This is the gripper's body between its quick coupling and its palm. z = 0 on the coupling's face, positive toward the fingers.

- Coupling: 50 mm bore; three 3 mm pins standing 9 mm, on a 55.6 mm circle at 0, 110 and 250°. A hand collar, bored 62.4 and 56.4 mm, pulls on a shoulder at z = 11 and must slide forward 8 mm.
- Gear motor: 32 mm across, 45 mm long, face at z = 43, 15.96 mm pilot, four M3 on a 26 mm circle at 45°.
- Palm: 56 mm socket from z = 45 to 47, M3 screws at (±21.5, ±6).
- A 14 × 26 mm thrust washer bears at z = 47.
- Circuit board carrier at z = -3: M2.5 on a 39 mm circle at 30, 150 and 270°, and a 2.5 mm pin at 0°.

Peak twist 70 N m; a jammed opening pushes 2 kN on the washer.

Everything here is round and coaxial, so I turn it from 6061-T6 and drill it from both ends.

A 33 mm bore takes the motor from behind, up to a 4 mm front wall with a 16 mm hole for its pilot. The motor's screws come through that wall; their countersunk heads lie 0.2 mm deep, because the thrust washer lies partly over them.

The barrel is 56 mm outside, which fits the palm's socket and lets the collar slide. Its thick wall holds the palm's threads, and at the back those of the board carrier. The flange is 61.6 mm, just inside the collar, and 11 mm thick: the pins' holes are 9.3 mm deep and stay blind. Each pin takes 70 / (3 × 0.0278) = 0.84 kN, or 31 MPa over 9 mm. A pilot 3 mm long centres the shank in the coupling. The outside is anodised black.

CAD program (CadQuery, mm):

```python
"""Shank. Here z = 0 lies 32 mm behind the coupling's face, which is at z = 32."""

from math import cos, hypot, radians, sin
import cadquery as cq

SLIP = 0.04
LEAD = 0.5  # lead-in chamfer
UNDER = 0.02
PITCH = {2: 0.4, 2.5: 0.45, 3: 0.5, 4: 0.7, 5: 0.8, 6: 1.0, 16: 1.5, 20: 1.5, 25: 1.5}
CLEAR = {2.5: 2.9, 3: 3.4, 4: 4.5, 5: 5.5, 6: 6.6, 8: 9}
SUNK_HEAD = 2.24  # ISO 10642: head over thread diameter
SUNK_UNDER = 0.2  # a countersunk head lies this far under the front face
BRAKE_PCD = 39
OTHER_THREE = (30, 150, 270)
COUPLING_FACE = 32
COUPLING_PILOT = 50
KEY_PCD = 55.6
KEY_ANGLES = (0, 110, 250)
KEY_PIN = (3, 16)
KEY_DEEP = 7
CARRIER_PIN, CARRIER_PIN_AT = (2.5, 8), (BRAKE_PCD / 2, 0)  # the contact carrier fits the shank one way only
SHANK_D, SHANK_FLANGE_D, SHANK_FLANGE_T, SHANK_BACK, SHANK_END = 56, 61.6, 11, COUPLING_FACE - 3, 79
GRIP_MOTOR_PCD = 26
GRIP_MOTOR_FACE = 75
PALM_SCREWS = [(x, y) for x in (-21.5, 21.5) for y in (-6, 6)]
UP, DOWN = 1, -1  # the way a hole runs into the part


def ring(pcd, angles):
    return [(pcd / 2 * cos(radians(a)), pcd / 2 * sin(radians(a))) for a in angles]


def turn(*corners):
    """Revolves (radius, z) corners about Z; a third number chamfers that corner."""
    points = []
    for k, (r, z, *cut) in enumerate(corners):
        for other in (corners[k - 1], corners[(k + 1) % len(corners)]) if cut else ():
            share = cut[0] / hypot(other[0] - r, other[1] - z)
            points.append((r + (other[0] - r) * share, z + (other[1] - z) * share))
        if not cut:
            points.append((r, z))
    return cq.Workplane("XZ").polyline(points).close().revolve(360, (0, 0), (0, 1))


def drill(body, level, way, spots, d, depth):
    tools = cq.Workplane("XY", origin=(0, 0, level)).pushPoints(spots).circle(d / 2).extrude(way * depth)
    return body.cut(tools)


def tap(body, level, way, spots, m, depth):
    """A blind thread, with the tap drill's run-out under it."""
    body = drill(body, level, way, spots, m, depth)
    return drill(body, level, way, spots, m - PITCH[m], depth + 2 * PITCH[m])


def ream(body, level, way, spots, d, depth, fit=-UNDER):
    """A blind dowel hole, with the drill's run-out under it."""
    body = drill(body, level, way, spots, d + fit, depth)
    return drill(body, level, way, spots, d - 0.2, depth + 1.5)


pilot, back, lip = (COUPLING_PILOT - SLIP) / 2, SHANK_BACK, COUPLING_FACE + SHANK_FLANGE_T
shank = turn(
    (16.5, back, LEAD),
    (pilot, back, LEAD),
    (pilot, COUPLING_FACE),
    (SHANK_FLANGE_D / 2, COUPLING_FACE, 0.3),
    (SHANK_FLANGE_D / 2, lip, LEAD),
    (SHANK_D / 2 - SLIP / 2, lip),
    (SHANK_D / 2 - SLIP / 2, SHANK_END, LEAD),
    (8, SHANK_END),
    (8, GRIP_MOTOR_FACE, LEAD),
    (16.5, GRIP_MOTOR_FACE),
)
shank = drill(shank, COUPLING_FACE, UP, ring(KEY_PCD, KEY_ANGLES), KEY_PIN[0] + 0.1, KEY_PIN[1] - KEY_DEEP + 0.3)
shank = tap(shank, back, UP, ring(BRAKE_PCD, OTHER_THREE), 2.5, 6.5)
shank = ream(shank, back, UP, [CARRIER_PIN_AT], CARRIER_PIN[0], CARRIER_PIN[1] / 2)
shank = tap(shank, SHANK_END, DOWN, PALM_SCREWS, 3, 8)
shank = (
    shank.copyWorkplane(cq.Workplane("XY", origin=(0, 0, SHANK_END)))
    .pushPoints(ring(GRIP_MOTOR_PCD, (45, 135, 225, 315)))
    .cskHole(CLEAR[3], 3 * SUNK_HEAD + 2 * SUNK_UNDER, 90, depth=4)
)

result = shank
```
